Where a winch rope leaves a cart, it may pull to either side. A vertical roller on each side keeps it off the frame.

- The roller turns on a fixed 12.7 mm pin, between two plates 160 mm apart.
- It runs on two bought flanged bushes: 19.05 mm outside, 15.9 mm long overall, flange 25.4 × 3.2 mm.
- The two pins are 224 mm apart, and at least 190 mm must stay clear between the rollers.
- The 5 mm wire rope presses near mid-height: 1.7 kN at the rated pull with full steering lock, and 3.7 kN if the hose snags.
- Grit and water come in on the rope, and turning is slow.

The yearly need is 200.

Starting from tube saves drilling a long bore. I take 25.4 mm outside with a 4 mm wall, which matches the bush's flange and leaves 198.6 mm between the rollers.

The snag load settles the wall: 3700 N on 140 mm between the bushes gives 130 N m, or about 103 MPa. S235 takes that.

Each end is bored to 19.05 mm, 15.9 mm deep, for a pressed bush; the tube's own 17.4 mm bore stays between. A small chamfer leads the bush in. The body is 152.6 mm long. With two 3.2 mm flanges that makes 159, so the roller has 1 mm of end play between the plates, which welding may shift a little. It is zinc-plated against the wet.

CAD program (CadQuery, mm):

```python
"""Upright roller."""

import cadquery as cq

FAIRLEAD_H = 160
ROLLER_D = 25.4
ROLLER_WALL = 4
ROLLER_SEAT = 19.05
ROLLER_BUSH_L = 15.9
ROLLER_BUSH_T = 3.2
UPRIGHT_ROLLER_L = FAIRLEAD_H - 2 * ROLLER_BUSH_T - 1

length = UPRIGHT_ROLLER_L

outside, inside, seat = ROLLER_D / 2, ROLLER_D / 2 - ROLLER_WALL, ROLLER_SEAT / 2
end = [(outside, 0), (seat + 0.5, 0), (seat, 0.5), (seat, ROLLER_BUSH_L), (inside, ROLLER_BUSH_L)]
tube = (
    cq.Workplane("XZ")
    .polyline(end + [(r, length - z) for r, z in end[::-1]])
    .close()
    .revolve(360, (0, 0, 0), (0, 1, 0))
)

result = tube
```
